A tall gate swings about an upright axis, turned by an air actuator above it. This part is that axis. Heights are from the middle of the lower hinge block.
- Hinge blocks: 20 mm high, bored 12.2 mm, at 0 and 432 mm.
- Gate: a 3 mm stainless 304 leaf, fixed to the part from 10 to 100 mm and from 331 to 421 mm.
- Actuator: a hollow hub from 457 to 561 mm, bored 12 mm, with a 4 mm keyway. Its clamping screw bears on the key at 555 mm.
- Torque up to 8 N·m, reversing at every stack.
- The gate must not slip on the actuator, or it will stop in the wrong place.
- Damp, dusty hall. 60 a year.

The bores fix a 12 mm diameter, and the leaf asks for a metal that welds to it, so this is bright 304 bar. It is sawn to 573 mm: from the lower block's underside to 2 mm above the hub.

At 8 N·m the plain bar sees 16 × 8,000 / (π × 12³) = 24 MPa in torsion.

Slip is the real risk, since 8 N·m is 1,330 N at the bar's surface. A key carries it. The closed seat is 4 mm wide, 16 long and 2.5 deep, centred at 551 mm so that the hub's screw lands on the key. Pressure on the straight flank is 1,330 / (2.5 × 12) = 44 MPa. The seat stops 4 mm short of the bar's end, so the key cannot slide out upward.

The part in OpenSCAD (millimetres):

```openscad
// Gate pin. It lies along x, which is the height from its lower end, 10 mm below the middle of the lower hinge block.

$fn = 96;

GATE_KEY = [4, 4, 16, 2.5];  // width, height, length, depth of the seat
PLATE = 10;
SLED_Z = [1300, 1762];
GATE_PIN = 12;
PIVOT_Z = [1315, 1747];
PIVOT_T = 20;
ACTUATOR_RISE = 46;
ACTUATOR_Z = SLED_Z[1] + PLATE + ACTUATOR_RISE;

GATE_PIN_Z = [PIVOT_Z[0] - PIVOT_T / 2, ACTUATOR_Z + ACTUATOR_RISE + PLATE + 4];
GATE_KEY_Z = ACTUATOR_Z + ACTUATOR_RISE + 2;

// A closed seat for a round-ended key, in the top of a shaft along x.
module keyseat(shaft, key, middle) {
    translate([middle, 0, shaft / 2 - key[3]])
        hull()
            for (side = [-1, 1])
                translate([side * (key[2] - key[0]) / 2, 0, 0])
                    cylinder(d = key[0], h = key[1]);
}

module gate_pin() {
    difference() {
        rotate([0, 90, 0])
            cylinder(d = GATE_PIN, h = GATE_PIN_Z[1] - GATE_PIN_Z[0]);
        keyseat(GATE_PIN, GATE_KEY, GATE_KEY_Z - GATE_PIN_Z[0]);
    }
}

gate_pin();
```
